- Closes the back of a robot's shoulder box and carries its sockets and a circuit board.
- Datum: box centre in the rear face; x sideways, z up.
- Box ends leave 250 mm between them. M4 threads in their ribs at (±118, −30) and (±118, 35); below the top, the ribs fill everything beyond x ±111.
- Floor: underside z −56, M4 threads at (−90, 0 and 90, −52). Its rear face and the ribs' lie 1.5 mm ahead of the datum.
- Top shell: underside z 58.5, held down on this piece by M4 screws at x ±38 and ±98, 15 mm ahead of the rear face.
- Socket panel, outside, centred at (0, −10): M3 at ±43, ±15.5 from there. Behind it the sockets need 80 × 24 mm with 1.5 mm corner radii, and a height of 29 mm over the middle 36 mm.
- Board inside: M3 posts at (±31, 17 and 47).
- 120 a year, dry rooms.

One sheet can close the back and also give the top shell something to screw to, if its upper edge is bent forward. I laser-cut it from 1.5 mm DC01, bend that single flange and coat it.

The flange is 24 mm deep, with four M4 clinch nuts, since 1.5 mm of steel is too thin for good threads. It is 216 mm wide and stops 3 mm short of the end ribs. Relief slots let it bend without tearing the wider sheet beside it.

The sheet is 249.6 mm wide, 0.2 mm clear of each box end. Seven M4 screws hold it to the ribs and floor.

The socket opening is stepped, because the panel's M3 clinch nuts sit just outside its corners. Makers of clinch nuts ask for 4.8 mm from a nut's centre to an edge, or the edge bulges and the nut holds less. A plain opening, 80.5 mm wide and 29 mm high throughout, would leave only 3.6 mm. So it is 80.5 × 25 mm with 2 mm corner radii, and 34 mm high only over the middle 60 mm. That leaves 4.9 mm and still passes the sockets. The board's standoffs are clinched in too, so the board adds no screw heads behind.

CAD program (build123d, mm):

```python
"""Rear cover. The brief's datum is at y = 60, in the rear face; y points to the rear."""

import math
from build123d import *

SHOULDER_H = 887  # height of the box's centre over the base of the robot's stand
BOX_LENGTH = 260
CLEAR = {2: 2.4, 2.5: 2.9, 3: 3.4, 4: 4.5, 5: 5.5, 6: 6.6, 8: 9}
CLINCH = {3: (4.2, 6.3, 1.5), 4: (5.4, 7.9, 2)}  # hole, across, high
STANDOFF_HOLE = 4.2
MOUNT_TOP = 831  # height of the box's underside over the same base
BOX_BACK = 60
BOX_TOP = 60
BOX_BOTTOM = MOUNT_TOP - SHOULDER_H
BOX_T = 1.5
END_T = 5
END_RIB = 14
END_X = BOX_LENGTH / 2 - END_T
SHELL_X = END_X - 0.2
SHELL_BACK_SCREWS = [(x, 45) for x in (-98, -38, 38, 98)]
FLOOR_SCREW_Z = -52
REAR_END_SCREWS = [(118, -30), (118, 35)]
REAR_FLOOR_SCREWS = [(x, FLOOR_SCREW_Z) for x in (-90, 0, 90)]
PANEL_Z = -10
PANEL_SCREWS = [(x, PANEL_Z + z) for x in (-43, 43) for z in (-15.5, 15.5)]
BUS_BOARD_Z = 32
BUS_HOLES = [(x, y) for x in (-31, 31) for y in (-15, 15)]
Y = Vector(0, 1, 0)
Z = Vector(0, 0, 1)
CUT = Mode.SUBTRACT
BOTH = (1, -1)


def at_x(x):
    return Plane.YZ.offset(x)


def at_y(y):
    """Sketched in x and z; it extrudes toward -y."""
    return Plane.XZ.offset(-y)


def on_y(y, points):
    return [(x, y, z) for x, z in points]


def on_z(z, points):
    return [(x, y, z) for x, y in points]


def paired(points):
    """Each point and its mirror image across the second axis."""
    return [(s * u, v) for s in BOTH for u, v in points]


def symmetric(half):
    """The corners of a whole outline from those of its right half."""
    return [*half, *[(-p[0], *p[1:]) for p in reversed(half)]]


def outline(corners):
    """A face from its corners: (u, v), or (u, v, radius) where the corner is rounded."""
    points, edges, ends = [Vector(*c[:2]) for c in corners], [], []
    for k, (corner, p) in enumerate(zip(corners, points)):
        back, ahead = (points[k - 1] - p).normalized(), (points[(k + 1) % len(points)] - p).normalized()
        r = corner[2] if len(corner) > 2 else 0
        half = math.radians(back.get_angle(ahead)) / 2
        ends.append((p + back * (r / math.tan(half)), p + (back + ahead).normalized() * (r / math.sin(half) - r), p + ahead * (r / math.tan(half))) if r else (p, p, p))
    for k, (start, middle, end) in enumerate(ends):
        if (start - ends[k - 1][2]).length > 1e-6:
            edges.append(Edge.make_line(ends[k - 1][2], start))
        if (start - end).length > 1e-6:
            edges.append(Edge.make_three_point_arc(start, middle, end))
    face = Face(Wire(edges))
    return face if face.normal_at().Z > 0 else -face


def bent(corners, t, r):
    """The section of a bent sheet. The corners follow one face; the metal lies to their left."""
    points = [Vector(*c) for c in corners]
    lefts = [Z.cross(b - a).normalized() for a, b in zip(points, points[1:])]
    near, far = [corners[0]], [tuple(points[0] + lefts[0] * t)[:2]]
    for p, a, b in zip(points[1:], lefts, lefts[1:]):
        outside = a.cross(b).Z > 0
        near.append((p.X, p.Y, r + t if outside else r))
        far.append((*tuple(p + (a + b) * (t / (1 + a.dot(b))))[:2], r if outside else r + t))
    return outline([*near, corners[-1], tuple(points[-1] + lefts[-1] * t)[:2], *reversed(far)])


def posts(feet, way, d, length, mode=Mode.ADD):
    with Locations(*[Plane(p, z_dir=way) for p in feet]):
        Cylinder(d / 2, length, align=(Align.CENTER, Align.CENTER, Align.MIN), mode=mode)


def drill(mouths, way, d, depth):
    posts(mouths, way, d, depth, CUT)


BOX_IN_TOP = BOX_TOP - BOX_T
BUS_POSTS = [(x, BUS_BOARD_Z + z) for x, z in BUS_HOLES]

flange = END_X - END_RIB - 3
low = BOX_IN_TOP - 2 * BOX_T
with BuildPart() as cover:
    with BuildSketch(at_y(BOX_BACK)):
        add(outline(symmetric([(SHELL_X, BOX_BOTTOM), (SHELL_X, BOX_IN_TOP), (flange + 2, BOX_IN_TOP), (flange + 2, low - 2, 0.9), (flange, low - 2, 0.9), (flange, low)])))
        with Locations((0, PANEL_Z)):  # stepped, to stay 4.8 from the centres of the panel's clinch nuts
            RectangleRounded(80.5, 25, 2, mode=CUT)
            RectangleRounded(60, 34, 2, mode=CUT)
    extrude(amount=BOX_T)
    with BuildSketch(at_x(0)):
        add(bent([(BOX_BACK, low - 1), (BOX_BACK, BOX_IN_TOP), (36, BOX_IN_TOP)], BOX_T, BOX_T))
    extrude(amount=flange, both=True)
    drill(on_z(BOX_IN_TOP, SHELL_BACK_SCREWS), -Z, CLINCH[4][0], BOX_T)
    drill(on_y(BOX_BACK, paired(REAR_END_SCREWS) + REAR_FLOOR_SCREWS), -Y, CLEAR[4], BOX_T)
    drill(on_y(BOX_BACK, PANEL_SCREWS), -Y, CLINCH[3][0], BOX_T)
    drill(on_y(BOX_BACK, BUS_POSTS), -Y, STANDOFF_HOLE, BOX_T)

result = cover.part
```
